A trolley of about 310 kg has two hydraulic shock absorbers at each end, for the day a limit switch fails. This bracket holds one of them: four per machine, 48 a year.

The absorber's body is threaded M33 x 1.5 and is fixed by a 42 mm lock ring, 8 mm thick, on each side of whatever holds it. Its axis runs along the track, 42 mm above the trolley's deck. The deck is 12 mm steel plate that can be tapped. It offers 80 mm of free length behind the bracket's front face and ends 35 mm outside the axis. A sheet cover passes 110 mm above the deck.

In a crash the absorber pushes with 3,600 N along its axis, toward the trolley's middle. Expect dust, and very few such crashes.

This is an upright with a foot, so hot-rolled angle already has the shape: 70 x 70 x 10 in S235, sawn 70 mm long and drilled. A welded bracket would add work and no strength that I need.

The foot points toward the trolley's middle, the way the absorber pushes, so the bracket leans on its toe. At the upright's root the moment is 3,600 N x 32 mm = 115 N m. On 70 x 10 mm that is 99 MPa, well under the steel's 235.

The absorber passes through a plain 33.5 mm hole and its own lock rings clamp the upright, which saves cutting a large thread and lets the absorber be set lengthwise.

Four M8 screws hold the foot, in rows 24 and 47 mm from the upright's front face and 22 mm either side of the axis. Their heads end 18 mm above the deck; the absorber's body starts at 25.5, so it passes over them.

CAD program (OpenSCAD, mm):

```openscad
// Absorber bracket. Y is up from the deck, X runs from the upright's front face
// toward the trolley's middle, and Z = 0 is under the absorber's axis.

$fn = 96;

bracket_leg = 70;
bracket_h = 42;
bracket_hole = 33.5;
bracket_screw_x = 22;
angle_t = 10;
angle_screws = [24, 47];
clear_m8 = 9;
eps = 0.01;

module angle_section(leg, wall) {
    square([leg, wall]);
    square([wall, leg]);
}

module drill(d, depth) {
    translate([0, 0, -eps])
        cylinder(d = d, h = depth + 2 * eps);
}

difference() {
    linear_extrude(height = bracket_leg, center = true)
        angle_section(bracket_leg, angle_t);

    for (s = angle_screws, side = [-1, 1])
        translate([s, 0, side * bracket_screw_x])
            rotate([-90, 0, 0])
                drill(clear_m8, angle_t);

    translate([0, bracket_h, 0])
        rotate([0, 90, 0])
            drill(bracket_hole, angle_t);
}
```
